- The upper deck of a racing drone, on which the battery rides.
- Datum: the craft's centre; x sideways, y aft.
- It rests on six posts, 5 mm across with M3 threads, at (±14.5, ±30) and (±12.5, 83.5) mm.
- The pack weighs 190 g and is held by a strap up to 20 mm wide. It must be able to move fore and aft to balance a camera in the nose.
- At full thrust the pack presses down with 20 N.
- Propeller discs come within 26 mm of the centre line at y = ±67 mm, and need 4 mm of air.
- Boards lie underneath, with 6 mm free above their screws.
- It also holds down a nose and a tail block that sit on the posts; the nose rises past it from y = -36.3.
- Dry outdoor use, low mass, 150 a year.

Twenty newtons on a plate held at six points is a light load, so 2 mm phenolic laminate will do, routed from sheet. Take the whole pack at the middle of the 60 mm span between the main posts: 20 x 60 / 4 = 300 N mm. Across the strap slots 24.8 mm of width remains, which gives 18 MPa.

Two pairs of lengthwise slots, each 30 x 5.6 mm, pass a 20 mm strap with room to shift it. One pair lies near the centre and one further aft, so the pack can sit where the craft balances.

The plate is 36 mm wide and swells to about 40 mm at the posts, to keep material round their screws. That leaves over 6 mm to the discs. Small teeth on the long edges, about 0.7 mm high, stop a strap that is taken round the edge from creeping along it.

The model, in FreeCAD:

```python
"""Top plate."""

import math

import FreeCAD as App
import Part
from FreeCAD import Vector

TOP_T = 2
POST_X = 14.5
POST_Y = 30
TAIL_POST_X, TAIL_POST_Y = 12.5, 83.5
M3_CLEAR = 3.2
TOP_HALF = 18
STRAP_SLOT_X, STRAP_SLOT_W, STRAP_SLOT_L, STRAP_SLOT_YS = 6.3, 5.6, 30, (8.7, 51.5)
TIE_HOLE_X, TIE_HOLE_Y = 5.3, 75
CORNERS = [(1, -1), (-1, -1), (-1, 1), (1, 1)]  # front left, front right, rear right, rear left


def four(x, y, centre_y=0):
    return [(sx * x, centre_y + sy * y) for sx, sy in CORNERS]


def both_sides(half):
    """Corners (x, y, radius) of one side, followed by their mirror images."""
    return half + [(-x, y, r) for x, y, r in reversed(half) if x]


def outline(corners):
    """A face through rounded corners (x, y, radius)."""
    points = [Vector(x, y, 0) for x, y, r in corners]
    arcs = []
    for i, (x, y, r) in enumerate(corners):
        p = points[i]
        u = (points[i - 1] - p).normalize()
        v = (points[(i + 1) % len(points)] - p).normalize()
        half_angle = u.getAngle(v) / 2
        reach = r / math.tan(half_angle)
        middle = (u + v).normalize() * (r / math.sin(half_angle) - r)
        arcs.append((p + u * reach, p + middle, p + v * reach))
    edges = []
    for i, (start, middle, end) in enumerate(arcs):
        edges.append(Part.Arc(start, middle, end).toShape())
        edges.append(Part.LineSegment(end, arcs[(i + 1) % len(arcs)][0]).toShape())
    return Part.Face(Part.Wire(edges))


def strap_slot(x, y):
    """A slot along Y, centred on (x, y)."""
    r = STRAP_SLOT_W / 2
    h = STRAP_SLOT_L / 2 - r
    a, b = Vector(x + r, y - h, 0), Vector(x + r, y + h, 0)
    c, d = Vector(x - r, y + h, 0), Vector(x - r, y - h, 0)
    return Part.Face(Part.Wire([
        Part.LineSegment(a, b).toShape(),
        Part.Arc(b, Vector(x, y + h + r, 0), c).toShape(),
        Part.LineSegment(c, d).toShape(),
        Part.Arc(d, Vector(x, y - h - r, 0), a).toShape(),
    ]))


MAIN_POSTS = four(POST_X, POST_Y)
TAIL_POSTS = [(TAIL_POST_X, TAIL_POST_Y), (-TAIL_POST_X, TAIL_POST_Y)]


def ridge(y):
    """A low tooth on the edge, which keeps a strap from sliding."""
    return [(TOP_HALF, y + 2.5, 3), (TOP_HALF + 0.9, y, 3), (TOP_HALF, y - 2.5, 3)]


side = [(7, 85.3, 2), (10, 89, 2), (15, 89, 3), (19.6, 78, 8), (19.6, 71, 5), (TOP_HALF, 67, 5), *ridge(57.5), *ridge(45.5),
        (TOP_HALF, POST_Y + 7, 5), (20, POST_Y + 3, 4), (20, POST_Y - 3, 4), (TOP_HALF, POST_Y - 7, 5), *ridge(13), *ridge(-13),
        (TOP_HALF, -21, 5), (19.4, -25, 5), (19.4, -33, 3), (16, -36, 3)]
plate = outline(both_sides(side)).extrude(Vector(0, 0, TOP_T))

cuts = [Part.makeCylinder(M3_CLEAR / 2, TOP_T, Vector(x, y, 0))
        for x, y in MAIN_POSTS + TAIL_POSTS + [(TIE_HOLE_X, TIE_HOLE_Y), (-TIE_HOLE_X, TIE_HOLE_Y)]]
cuts += [strap_slot(sx * STRAP_SLOT_X, y).extrude(Vector(0, 0, TOP_T)) for sx in (1, -1) for y in STRAP_SLOT_YS]
window = outline([(sx * 16.5 / 2, y, 2) for sx, y in four(1, 10 / 2, -21.2)])
cuts.append(window.extrude(Vector(0, 0, TOP_T)))

result = plate.cut(cuts)
Part.show(result)
```
